- Moving plate of a screw-driven slide; it carries a second slide set crosswise on top.
- Datum: centre of the underside, x along travel; the screw axis lies 6.5 mm below.
- Four ball blocks at (±30, ±26.5), each with M3 threads 3.5 mm deep on 15 x 20 mm.
- Nut holder: 23.9 mm wide, its top 11 mm above the screw axis, M4 threads at (-8, ±8). The nut unit spans x -14 to 28.
- Upper slide: M4 screws at (±16, ±20) entering 6.4 mm, dowel holes at (0, ±20).
- End stops: fixed bosses at x ±101, reaching 3.5 mm above the underside. Ball blocks end at x ±47.4 and mustn't touch them.
- Load: about 60 N per ball block; 400 N into a stop.
- One a year.

This plate also acts as the end stop. It is 98 mm long, so its ends meet the bosses 1.65 mm before a ball block would.

The nut holder rises 4.5 mm past the underside, so a pocket of that depth, 24 mm wide, takes it and keeps it square. The pocket is 72 mm long and closed. That leaves 13 mm of solid plate at each end to take the 400 N.

I use 8 mm of 6061-T6. Sixteen M3 heads are sunk 5 mm, leaving 3 mm under each, so an M3 x 6 screw enters the ball block by 3 mm without bottoming. The upper slide's M4 threads go right through. Ball-block face, pocket, dowel holes and one long edge are milled in one set-up. That alone doesn't set the two slides square: the M3 screws have 0.2 mm of play all round, which lets the plate turn by about 0.3 degrees. So before they are tightened and the upper slide covers them, I run the plate along its rails with a dial gauge on that edge, and turn it until the gauge stands still.

The part in CadQuery (millimetres):

```python
"""Cross carriage."""

import cadquery as cq


def both(v, about=0):
    return [about - v, about + v]


def grid(xs, ys):
    return [(x, y) for x in xs for y in ys]


def around(centres, pattern):
    return [(x + u, y + v) for x, y in centres for u, v in pattern]


CLEAR = {3: 3.4, 4: 4.5, 5: 5.5, 6: 6.6, 8: 9}
CBORE = {3: 6, 4: 8, 5: 10, 6: 11, 8: 15}
CSINK = {3: 6.8, 4: 9, 6: 13.5}
DOWEL_PRESS = 3.98
SMALL_GUIDE = {"height": 13, "along": 15, "across": 20}  # miniature rail, size 12
NUT_SEAT = 11
NUT_SCREWS = grid([-8], both(8))
GROOVE_W = 24  # locates the nut's holder under each carriage
CORNER_R = 3
POCKET_R = 6
SLIDE_W = 84
BED_Z = 8
SLIDE_RAIL_Y = 26.5
AXIS_Z = 14.5
REACH_PITCH = 40
MOUNT_Y = 16
TABLE_T, TABLE_Z, TABLE_SINK = 8, BED_Z + SMALL_GUIDE["height"], 5
TABLE_GROOVE = AXIS_Z + NUT_SEAT - TABLE_Z
SLIDE_BLOCK_X = 30
SLIDE_BLOCKS = [(x, y) for y in both(SLIDE_RAIL_Y) for x in both(SLIDE_BLOCK_X)]
STOP_X, NUT_POCKET_L = 49, 72  # the carriage's stop faces meet the bosses 1.65 before a ball block would touch

BLOCK_HOLES = grid(both(SMALL_GUIDE["along"] / 2), both(SMALL_GUIDE["across"] / 2))
TABLE_HOLES = around(SLIDE_BLOCKS, BLOCK_HOLES)
TABLE_MOUNTS = grid(both(MOUNT_Y), both(REACH_PITCH / 2))
TABLE_DOWELS = grid([0], both(REACH_PITCH / 2))

nut_pocket = (
    cq.Workplane("XY")
    .box(NUT_POCKET_L, GROOVE_W, TABLE_GROOVE, centered=(True, True, False))
    .edges("|Z")
    .fillet(POCKET_R)
)

result = (
    cq.Workplane("XY")
    .box(2 * STOP_X, SLIDE_W, TABLE_T, centered=(True, True, False))
    .edges("|Z")
    .fillet(CORNER_R)
    .cut(nut_pocket)
    .faces(">Z")
    .workplane(origin=(0, 0, 0))
    .pushPoints(TABLE_HOLES)
    .cboreHole(CLEAR[3], CBORE[3], TABLE_SINK)
    .pushPoints(NUT_SCREWS)
    .cskHole(CLEAR[4], CSINK[4], 90)
    .pushPoints(TABLE_MOUNTS)
    .hole(4)
    .pushPoints(TABLE_DOWELS)
    .hole(DOWEL_PRESS)
)
```
